A small monitor of 280 g is to hang on the front of a robot's laser welding head. Measured from the nozzle's axis and tip, the head's flat front runs from x = -30 to 35 and z = 165 to 270 mm with two M4 threads at x = ±8, z = 193; the monitor covers x = -29 to 83 and z = 200 to 304 and has four M4 threads in its back at x = 42 and 68, z = 225 and 275, while a bracket below reaches up to z = 184. It should survive a 50 N knock on the monitor's outer edge; 120 a year.

All six threads lie in two parallel planes, so a flat plate is enough: 3 mm aluminium 6061-T6, laser-cut to 92 x 97 mm with 4 mm corners and six 4.5 mm holes. The monitor's threads lie beyond the head's side, where screws can be driven from behind. The head's two screws lie just under the monitor, where a key reaches them from the front with the monitor in place. The lower edge at z = 187 clears the bracket by 3 mm. A 50 N knock at x = 83 acts 48 mm outside the head's edge and gives 50 x 48 / (97 x 3² / 6) = 16 MPa. Pulled forward at its top outer corner, the monitor hangs on the two lower screws alone, and the plate bends along a slanting line through the nearer one, 40 mm long less the hole: 50 x 134 / (35 x 3² / 6) = 128 MPa, about half the yield of 6061-T6.

CAD program (CadQuery, mm):

```python
"""Monitor plate, drawn flat: x is measured from the nozzle's axis, y is the height above its tip, and z runs forward from the head's front."""

import cadquery as cq


def corners_of(wide, deep, x=0, y=0):
    return [(x + i * wide / 2, y + k * deep / 2) for i in (-1, 1) for k in (-1, 1)]


CLEAR = {4: 4.5}
HEAD = dict(monitor_screws=[(-8, 193), (8, 193)])
MONITOR = dict(plate=3, screws=corners_of(26, 50, 55, 250))

xs, ys = (-16, 76), (187, 284)

part = (
    cq.Workplane("XY")
    .box(xs[1] - xs[0], ys[1] - ys[0], MONITOR["plate"], centered=False)
    .translate((xs[0], ys[0], 0))
    .edges("|Z")
    .fillet(4)
)

screw_holes = (
    cq.Workplane("XY")
    .pushPoints(HEAD["monitor_screws"] + MONITOR["screws"])
    .circle(CLEAR[4] / 2)
    .extrude(MONITOR["plate"])
)

result = part.cut(screw_holes)
```
